- Closes the rear end of a shallow water sump under a cooking machine, and passes the water to the waste pipe.
- Datum: the tray's middle on the floor; x right, y back, z up, in mm.
- Sump floor: 1.5 thick, 737 wide, falls towards the back and ends at y 347, where its underside is at z 50.
- Side plates: inner faces at x ±368.5, running on to y 348.5.
- Above: the rim's sloping underside, which lies at z 145.2 over y 347.
- Waste pipe: 50 outside, 47 inside, level, axis at x 0, z 75, fixed to the rear.
- No puddle may stay in front of the pipe.
- Rinsing water with grease and food scraps; less than 100 mm of depth.
- Make 300 a year.

No puddle may stay, and that settles the hole. It is 47 mm, the pipe's bore and not its outside, and centred at z 75. Its lowest point is then z 51.5, level with the top of the floor, so neither plate nor pipe wall forms a sill. The pipe butts against the back of the plate and is welded round.

Less than 100 mm of water presses with under 1 kPa, so 1.5 mm stainless 304 is ample, and it matches the floor it is welded to. The plate is 737 mm long and fits between the side plates.

At the bottom it reaches z 47, 3 mm below the floor's underside, which leaves a ledge for a weld from below. At the top it ends just under the rim. It is flat, so laser cutting finishes it apart from a 0.3 mm edge break.

The part in FreeCAD (millimetres):

```python
"""Sump back."""

import math

import FreeCAD as App
import Part
from FreeCAD import Vector

SKIN = 1.5
EDGE_BREAK = 0.3  # cut edges within a hand's reach are brushed round, and drawn as chamfers
DEPTH = 860
BEAM_W = 60
RAIL_TO = DEPTH - SKIN - BEAM_W
TRAY_W = 840
TRAY_D = RAIL_TO - SKIN
TRAY_H = 153
MARGIN_FALL = 7
SUMP_INSET, SUMP_Z = 50, 60
SUMP_FALL = 10  # to the drain at the back
SUMP_W, SUMP_D = TRAY_W - 2 * SUMP_INSET, TRAY_D - 2 * SUMP_INSET
SUMP_TOP = TRAY_H - (SUMP_INSET + SKIN) * math.tan(math.radians(MARGIN_FALL)) - SKIN / math.cos(math.radians(MARGIN_FALL))
DRAIN_D = 50
DRAIN_Z = SUMP_Z - SUMP_FALL + 25

SUMP_BACK = SUMP_D / 2 - SKIN
edge = EDGE_BREAK

bottom = SUMP_Z - SUMP_FALL - 3
part = Part.makeBox(SUMP_W - 2 * SKIN, SKIN, SUMP_TOP - bottom, Vector(SKIN - SUMP_W / 2, SUMP_BACK, bottom))

# Chamfers both rims of each cut through a sheet. Small round holes stay sharp, for clinch nuts and seals.
part = part.makeChamfer(edge, [e for e in part.Edges if e.Length > SKIN + 0.001])
drain = Part.makeCylinder(DRAIN_D / 2 - SKIN, SKIN + 2, Vector(0, SUMP_BACK - 1, DRAIN_Z), Vector(0, 1, 0))
part = part.cut(drain)

result = part
Part.show(result)
```
